This lid closes the electronics bay of a spraying drone. X runs from the centreline, Y forward from the rear screw pair, Z up from the deck.

- The deck opening is 98 mm wide and runs from Y 3 to 252, with its front corners cut back.
- Five M4 threaded posts stand under the deck at (±60.5, 0), (±60.5, 160) and (0, 263.5).
- A foam strip, 5 wide and 3 thick, lies 1 to 6 mm outside the opening. It must be squeezed to 2 mm.
- The lid carries a satellite receiver at Y 220 and a pressure vent at Y 165, both on the centreline. Each has a face seal, an M12 stud, 10 mm long, and a nut 6 high. Studs and nuts must stay above Z 0.
- Below it lie 52 V power electronics at 130 A, so it must resist flame.
- Dust and spray, IP67.
- 1,000 a year.

The power electronics below call for a flame-retardant plastic, so the lid is moulded in PC-ABS V0. A 4 mm flange sits hard on the deck, and the foam lies in a groove 2 mm deep in its underside. The groove sets the squeeze from 3 to 2 mm, however tight the screws are. It is 6.5 mm wide, which gives the 5 mm strip room to spread. The five screw holes lie outside the groove, so water that passes a screw is still outside the foam, and sealant between posts and deck stops it there.

The middle rises to 12 mm with a 2.5 mm wall. A stud 10 mm long then ends 2 mm above the deck, and the nuts find room in the hollow. Two 12.2 mm holes for the studs are formed by pins on the core; the face seals of receiver and vent close them from above. The flange tapers by 2 degrees and the raised part by 3, so the lid leaves a simple two-part mould.

The part in CadQuery (millimetres):

```python
"""Central cover. Here y runs aft and the rear screw pair lies at y = -140, so the brief's Y is -140 - y; z = 0 is the deck."""

import cadquery as cq

SIDES = (1, -1)
CLEAR = {3: 3.4, 4: 4.5, 5: 5.3}  # ISO 273 clearance holes
COVER = [(67, -125, 20), (67, -375, 40), (40, -410, 24)]
COVER_SCREWS = [*[(s * 60.5, y) for y in (-140, -300) for s in SIDES], (0, -403.5)]
COVER_FLANGE = 4
COVER_H = 12
COVER_WALL = 2.5
COVER_RIM = 16
GASKET_RIM = 12
GASKET_W = 5
GASKET_GROOVE = 2
RECEIVER_Y = -360
VENT_Y = -305
PANEL_HOLE = 12.2


def both_sides(half):
    """The points of the left half, then those of the right in the same sense."""
    return [*half, *[(-p[0], *p[1:]) for p in reversed(half) if p[0]]]


corners = [(x, y) for x, y, _ in reversed(both_sides(COVER))]
rim = (
    cq.Sketch()
    .polygon([*corners, corners[0]])
    .vertices(">>Y[1]")
    .fillet(COVER[1][2])
    .reset()
    .vertices("<Y")
    .fillet(COVER[2][2])
    .reset()
    .vertices(">Y")
    .fillet(COVER[0][2])
    .reset()
    .wires()
    .val()
)


def inset(by):
    return cq.Workplane(obj=rim).toPending().offset2D(-by)


def gasket_band(play=0):
    outer = inset(GASKET_RIM - play).extrude(GASKET_GROOVE)
    return outer.cut(inset(GASKET_RIM + GASKET_W).extrude(GASKET_GROOVE))


cover = (
    cq.Workplane(obj=rim)
    .toPending()
    .extrude(COVER_FLANGE, taper=2)
    .union(inset(COVER_RIM).extrude(COVER_H, taper=3))
    .faces(">Z")
    .edges()
    .fillet(3)
    .cut(inset(COVER_RIM + COVER_WALL).extrude(COVER_H - COVER_WALL, taper=3))
    .cut(gasket_band(1.5))
    .faces(">Z")
    .workplane(origin=(0, 0, COVER_H))
    .pushPoints(COVER_SCREWS)
    .hole(CLEAR[4])
    .pushPoints([(0, RECEIVER_Y), (0, VENT_Y)])
    .hole(PANEL_HOLE)
)

result = cover
```
